An operator reads the depth of his hole on a turning dial, and needs a fixed mark to read it against. The dial is 100 mm in diameter, its rim starts 0.5 mm in front of the drilling head's flat face, and its ticks run 8 mm forward from that edge, about 9 mm apart; in the face, 58.5 mm above the dial's axis, are two M3 threads, 4 mm to each side of the centre line, for screws with 5.6 mm heads. It carries no load, but is wiped clean of dust and cutting fluid, at 200 a year.

All this part has to do is put a point close to the ticks. A flat plate on the head's face does it without a bend, since the ticks start right at the rim's rear edge.

The plate is 18 mm wide and comes to a point 8 mm below its screws. That puts the tip 58.5 - 8 = 50.5 mm from the dial's axis, 0.5 mm off the rim: near enough to read without guessing, and clear of the turning dial. The tip stays sharp, while the four other corners are rounded to 2 mm for the cloth and the fingers that wipe past.

Two 3.4 mm holes, 8 mm apart, keep the pointer from turning, and the 8 mm high body covers the screw heads' full seats.

With no load, 1 mm aluminium sheet is enough. It is cut by laser and painted black, and does not rust under cutting fluid.

The part in OpenSCAD (millimetres):

```openscad
// Dial pointer.

$fn = 96;

CLEAR_3 = 3.4;  // ISO 273, medium
POINTER_W = 18;
POINTER_H = 8;
POINTER_T = 1;
POINTER_REACH = 8;
POINTER_SCREW_XS = [-4, 4];
CORNER_R = 2;
eps = 0.01;

w = POINTER_W / 2;
h = POINTER_H / 2;

// Rounded at the four body corners, sharp at the tip.
module outline() {
    hull() {
        offset(r = CORNER_R) offset(delta = -CORNER_R)
            polygon([[-w, h], [-w, -h], [0, -POINTER_REACH], [w, -h], [w, h]]);
        polygon([
            [-w / 2, -(h + POINTER_REACH) / 2],
            [0, -POINTER_REACH],
            [w / 2, -(h + POINTER_REACH) / 2]
        ]);
    }
}

difference() {
    linear_extrude(POINTER_T) outline();
    for (x = POINTER_SCREW_XS)
        translate([x, 0, -eps])
            cylinder(d = CLEAR_3, h = POINTER_T + 2 * eps);
}
```
